Six cross members tie the two long rails of a robot's vacuum gripper into a ladder. The rails are aluminium box section, 50 mm wide and 100 mm high, with centre lines 630 mm apart. The gripper swings boards of up to 90 kg, and its weight counts against the robot's payload. One of the end members also carries a distance sensor, 80 mm wide, and a lamp of 70 mm diameter, each on an M8 stud 14 mm long that points into the member. All six should be the same part, so 3,600 are made each year.

The clear width between the rails is 630 − 50 = 580 mm, so the member is cut to that length and welded in. I use the rails' likely section, box of 50 × 100 × 4 mm in 6061-T6. Its full height meets the rail's side, which makes the ladder stiff against twisting, and a hollow section keeps it at 1.8 kg.

The two studs need nuts inside the box. Each gets a 9 mm hole in one side wall and, opposite, one of 22 mm that lets a nut and its socket through. They lie 45 and 220 mm from one end, which leaves 100 mm between sensor and lamp. The other five members don't need these holes for mounting, but there they vent the closed box during welding, so one drilled part serves all six places.

CAD program (OpenSCAD, mm):

```openscad
// Tool rung.

$fn = 96;

CLEAR_8 = 9;
LAMP_HOLE = 22;

RAIL = [50, 100, 4];
RAIL_Y = 315;
RUNG_LENGTH = 2 * RAIL_Y - RAIL[0];
LAMP_Y = -70;

eps = 1;

// A sawn section along x, from 0.
module bar(width, height, length, wall) {
    rotate([90, 0, 90])
        linear_extrude(length)
            difference() {
                square([width, height], center = true);
                square([width - 2 * wall, height - 2 * wall], center = true);
            }
}

// Holes through one side wall; side: -1 or 1 along y.
module rung_holes(side, d) {
    for (x = [45, RUNG_LENGTH / 2 + LAMP_Y])
        translate([x, side * (RAIL[0] - RAIL[2]) / 2, 0])
            rotate([90, 0, 0])
                cylinder(d = d, h = RAIL[2] + 2 * eps, center = true);
}

difference() {
    bar(RAIL[0], RAIL[1], RUNG_LENGTH, RAIL[2]);

    // for sensor and lamp; elsewhere they vent the weld
    rung_holes(-1, CLEAR_8);
    rung_holes(1, LAMP_HOLE);
}
```
